Wires run through the middle of a robot joint, and a tube must keep them off the hollow motor shaft, which turns at about 1,700 rpm. The tube turns slowly with the joint's output. Measured from the floor of its socket in the output flange, the socket is 18.06 mm wide and 5.5 mm deep. The shaft, bore 19.5 mm, reaches from 6.1 to 94.6 mm. A 17 x 23 x 4 mm bearing steadies the far end at 96 to 100 mm, and a magnetic encoder ring with a 17 mm bore follows up to 103.3 mm. The wires' plugs also pass a 15 mm hole in the circuit board behind. Make 160 a year.

Inside and outside are nearly given. The plugs must pass a 15 mm hole anyway, so the bore is 15 mm too and does not narrow the way. The outside is 18 mm, which fits the socket with a glue gap and leaves 0.75 mm to the spinning shaft. That makes a 1.5 mm wall.

I start from drawn 6061 tube, which needs little cutting and does not disturb the magnetic ring. It is faced to 103.3 mm. Drawn tube can come about 0.1 mm over size, more than the socket's 0.06 mm gap, so the first 6 mm are turned to 18 mm where they are over. Over the last 8.3 mm it is turned down to 16.97 mm, so that bearing and ring slide on with room for adhesive; a short cone leads into this seat. Both ends are chamfered 0.3 mm inside and out, so that no edge cuts the wires.

The part in FreeCAD (millimetres):

```python
"""Large cable tube. The floor of its socket in the output flange lies at z = 13."""

import FreeCAD as App
import Part
from FreeCAD import Vector

BOND = 0.06  # glue gap, on the diameter

spigot = 12
steady = (17, 23, 4)
tube_d = 18
tube_bore = 15
brake_l = 14
gear_l = 34
stack = 13
winding = 5.5

# z runs from the end of the output sleeve to the cap.
gear0 = spigot + 9
gear1 = gear0 + gear_l
carrier0 = gear1 + 4
stack0 = carrier0 + 1.5 + winding
stack1 = stack0 + stack
wall0 = stack1 + winding + 1.5
wall1 = wall0 + 6
brake1 = wall1 + brake_l
reader1 = brake1 + 3 + steady[2]
tube1 = reader1 + 3.3


def half_section(*points):
    """The half section of a round piece through (r, z) corners; a third number chamfers that corner."""
    cut = []
    for before, here, after in zip(points[-1:] + points[:-1], points, points[1:] + points[:1]):
        p = Vector(here[0], 0, here[1])
        if len(here) > 2:
            for q in (before, after):
                cut.append(p + (Vector(q[0], 0, q[1]) - p).normalize() * here[2])
        else:
            cut.append(p)
    return Part.Face(Part.makePolygon(cut + cut[:1]))


def turned(*points):
    return half_section(*points).revolve(Vector(0, 0, 0), Vector(0, 0, 1), 360)


r, bore, end = tube_d / 2, tube_bore / 2, (steady[0] - BOND / 2) / 2

result = turned((bore, spigot + 1, 0.3), (r, spigot + 1, 0.3), (r, brake1 + 1), (end, brake1 + 2), (end, tube1, 0.3), (bore, tube1, 0.3))
Part.show(result)
```
